- Takes a motor's 4 N m and drives a roller round a cone.
- Datum: inner face of the first bearing, 0, positive toward the motor.
- Bearings, 440C, bore 10, at 0 to 8 and 15.5 to 23.5. A spring and shim follow, then a DIN 471 ring at 24.45.
- The cap ends at 27. Beyond it goes a hub 20 long, bore 8, keyway 3 × 1.4.
- Roller: 24 across, 7 wide, on an axis tilted 15° that crosses the main axis at −46. It lies 34 to 41 mm along that axis; the part carrying it ends at 33.5.
- Roller force 412 N. It may also press endwise with 58 N, on its outer ring only.
- The shaft must pull straight off the roller. Play under 0.2°; small errors of tilt must not bind.
- Cap bore 47, coning to 36 between −7 and −1.5, then 23.5.
- 300 °C bake. 300 needed yearly.

A slot drives the roller, because a closed bore would bind on any error of tilt. It is 24.03 mm wide, so the play is 0.03 mm at a 9.7 mm lever, or 0.18°. It opens outward and toward the roller, which lets the shaft pull straight off.

The head is 38 mm across, enough for the flanks to run past the roller's line of contact. Its face is bevelled square to the tilted axis, 1 mm clear of the part that carries the roller. The slot's floor lies 0.4 mm behind the roller, with a hollow 18 mm wide and 0.5 mm deep, so an endwise push lands on the outer ring only.

17-4PH matches the expansion of the 440C rings, which keeps the sliding journals free when hot. The shaft is turned from bar, then the head is milled on an angle plate. A step 1 mm beyond the cap stops the hub before it can rub.

CAD program (CadQuery, mm):

```python
"""Input shaft. Shaft with the driver head, whose bevel and slot lie on the roller's tilted axis (CRANK).

z runs toward the motor; the brief's datum, the inner face of the first bearing, lies at z = 105 (INPUT_Z).
"""

from math import cos, radians, sin, tan
import cadquery as cq

BARREL_Z = 31.5
TAIL_Z = 132
END_D = 8
END_PROUD = 24
END_CHAMFER = 1
CENTRE_D = 3
KEY_W, KEY_L, KEY_DEPTH, KEY_SETBACK, KEY_ANGLE = 3, 18, 1.8, 3, 60
KEY_SEAT_W = KEY_W - 0.02  # P9
KEY_HOLE_D = 2  # vents the seat, and takes a punch to lift the key
CENTRE_DEPTH = CENTRE_D / 2 / tan(radians(30))
IN_TIP_Z = TAIL_Z + END_PROUD
IN_KEY_Z = IN_TIP_Z - KEY_SETBACK - KEY_L / 2
B6000 = (10, 26, 8)
LR608 = (8, 24, 7)
MAIN_W = B6000[2]
STUB_W = LR608[2]
SLIP = 0.005
JOURNAL_D = B6000[0] - SLIP
JOURNAL_LEAD = 0.15
SHOULDER_D = 12.5
RING_10 = 9.6, 1, 1.8, 3.3, 1.5  # DIN 471
SHAFT_GROOVE_W = 1.1
SPIGOT_L = 8
LIP_H = 2.5
LIP_Z = BARREL_Z + SPIGOT_L
BODY_END_Z = LIP_Z + LIP_H
HALF_SPAN = 15
BASE_H = 2
CRANK_ANGLE = 15
PIVOT_Z = BODY_END_Z + BASE_H + HALF_SPAN
CRANK = cq.Location((0, 0, PIVOT_Z), (0, 1, 0), CRANK_ANGLE)
PIN_S = 2
CRANK_SPACER_L = 11
CRANK_RING_S = PIN_S + 2 * MAIN_W + CRANK_SPACER_L
PIN_END_S = CRANK_RING_S + 1.9
CUP_FLOOR_S = PIN_END_S + 0.6
CUP_END_S = CUP_FLOOR_S + 2
STUB_S = CUP_END_S + 0.5
STUB_END_S = STUB_S + STUB_W
HEAD_D, HEAD_BACK_Z, HEAD_CHAMFER, HUB_D, HUB_Z = 38, 102.5, 1, 22, 104.3
BEVEL_S, SLOT_FLOOR_S = STUB_S + 0.5, STUB_END_S + 0.4
SLOT_W, SLOT_PLAY = LR608[1] + 0.03, 0.5  # open outward: no error of throw binds the roller, and the cap draws straight off
HOLLOW_W, HOLLOW_DEPTH = 18, 0.5
INPUT_Z = 105
INPUT_SPACER_L = 7.5
TAIL_RING_Z = INPUT_Z + 2 * MAIN_W + INPUT_SPACER_L
WAVE_GAP = 0.45
SHIM_T = 0.5
IN_RING_Z = TAIL_RING_Z + WAVE_GAP + SHIM_T
IN_STEP_Z, IN_STEP_R = TAIL_Z + 1, 0.4  # a hub stops on this step, clear of the cap


def turned(*corners):
    """Revolves a half section, given as (diameter, z) corners, about z."""
    return (
        cq.Workplane("XZ")
        .polyline([(d / 2, z) for d, z in corners])
        .close()
        .revolve(360, (0, 0, 0), (0, 1, 0))
    )


def band(outside, bore, z, width):
    return turned((bore, z), (outside, z), (outside, z + width), (bore, z + width))


def rims(part, *places):
    """The circular edges at (diameter, z)."""
    return part.edges("%CIRCLE").filter(
        lambda edge: any(
            abs(2 * edge.radius() - d) < 0.01 and abs(edge.Center().z - z) < 0.01
            for d, z in places
        )
    )


shaft = turned(
    (0, PIVOT_Z), (HEAD_D, PIVOT_Z), (HEAD_D, HEAD_BACK_Z), (HUB_D, HEAD_BACK_Z), (HUB_D, HUB_Z),
    (SHOULDER_D, HUB_Z), (SHOULDER_D, INPUT_Z), (JOURNAL_D, INPUT_Z), (JOURNAL_D, IN_STEP_Z),
    (END_D, IN_STEP_Z), (END_D, IN_TIP_Z), (0, IN_TIP_Z),
)
shaft = rims(shaft, (END_D, IN_STEP_Z), (SHOULDER_D, HUB_Z), (HUB_D, HEAD_BACK_Z)).fillet(IN_STEP_R)
shaft = rims(shaft, (END_D, IN_TIP_Z)).chamfer(END_CHAMFER)
shaft = rims(shaft, (JOURNAL_D, IN_STEP_Z)).chamfer(JOURNAL_LEAD)
shaft = rims(shaft, (HEAD_D, HEAD_BACK_Z)).chamfer(HEAD_CHAMFER)
shaft = shaft.cut(band(SHOULDER_D, RING_10[0], IN_RING_Z + RING_10[1], -SHAFT_GROOVE_W))

# Centre hole, key seat and the hole under it
shaft = shaft.cut(turned((0, IN_TIP_Z), (CENTRE_D, IN_TIP_Z), (0, IN_TIP_Z - CENTRE_DEPTH)))
key_x, key_y = cos(radians(KEY_ANGLE)), sin(radians(KEY_ANGLE))
floor_r = END_D / 2 - KEY_DEPTH
floor = cq.Plane(
    origin=(floor_r * key_x, floor_r * key_y, IN_KEY_Z),
    xDir=(0, 0, 1),
    normal=(key_x, key_y, 0),
)
shaft = shaft.cut(cq.Workplane(floor).slot2D(KEY_L, KEY_SEAT_W).extrude(KEY_W))
shaft = shaft.cut(cq.Workplane(floor).circle(KEY_HOLE_D / 2).extrude(-END_D))

# Bevel, with the slot and its hollow
bevel = cq.Plane(CRANK * cq.Location((0, 0, BEVEL_S)))
shaft = shaft.cut(cq.Workplane(bevel).rect(3 * HEAD_D, 3 * HEAD_D).extrude(-2 * HEAD_D))
for width, floor_s in (SLOT_W, SLOT_FLOOR_S), (HOLLOW_W, SLOT_FLOOR_S + HOLLOW_DEPTH):
    shaft = shaft.cut(
        cq.Workplane(bevel)
        .center(HEAD_D / 2 - SLOT_PLAY, 0)
        .slot2D(HEAD_D + width, width)
        .extrude(floor_s - BEVEL_S)
    )

result = shaft
```
